An air regulator is set with a key through a 34 mm hole in a machine's white front panel, and between settings the hole should be closed by something that stays on the machine and moves aside by hand. An M3 thread is available 24 mm beside and 8 mm above the hole's centre, and a robot arm sweeps past 5 mm in front of the panel; 300 covers are needed a year. The machine's deck overhangs the panel 24 mm above the hole's centre, beginning 8 mm beside it on the side away from the thread, so the cover cannot move aside upward.

The cover is a flat disc that turns about one screw. A hinged flap would stand out into the arm's way when open; a disc stays in its own plane.

It is laser-cut from 1.5 mm aluminium 5052 and painted white like the panel. With a low button head of about 1.7 mm on top, the stack is 3.2 mm high and the arm passes.

At 48 mm across, the disc overlaps the hole by 7 mm all round, so a slightly turned cover still closes it. Where the deck begins, 8 mm beside the centre, the disc reaches 22.6 mm up and clears the deck by 1.4 mm. A lobe 13 mm wide reaches out to the pivot, which is 25.3 mm from the centre and has a 3.4 mm hole. Turned down by about 110°, the disc leaves the whole hole free for the key.

The disc's weight lies to one side of the pivot: on a loose screw it drops by about 70° and uncovers most of the hole, and a plain screw works loose as the cover is turned. The screw is therefore fitted with threadlocker, and tightened only until the cover turns stiffly by hand. The cover's 7.6 g, 23 mm beside the pivot, pull with just 1.7 N mm, so a light friction holds it closed. The threadlocker goes on the screw's tip only, so that none reaches the cover, and the cover is left closed until it has cured. If wear of the paint ever lets the cover turn freely, the screw is set again with fresh threadlocker.

The part in CadQuery (millimetres):

```python
"""Regulator cover."""

import math

import cadquery as cq

CLEAR = {2: 2.4, 2.5: 2.9, 3: 3.4, 4: 4.5, 5: 5.5, 6: 6.6}
SHEET = 1.5  # the cover's thickness
COVER_PIVOT = (24, 8)  # M3 button screw with threadlocker, tightened until the cover turns stiffly

disc = cq.Workplane("YZ").circle(48 / 2).extrude(SHEET)

arm = (
    cq.Workplane("YZ")
    .center(COVER_PIVOT[0] / 2, COVER_PIVOT[1] / 2)
    .slot2D(math.hypot(*COVER_PIVOT) + 13, 13, math.degrees(math.atan2(COVER_PIVOT[1], COVER_PIVOT[0])))
    .extrude(SHEET)
)

pivot_hole = cq.Workplane("YZ").center(*COVER_PIVOT).circle(CLEAR[3] / 2).extrude(SHEET)

result = disc.union(arm).cut(pivot_hole)
```
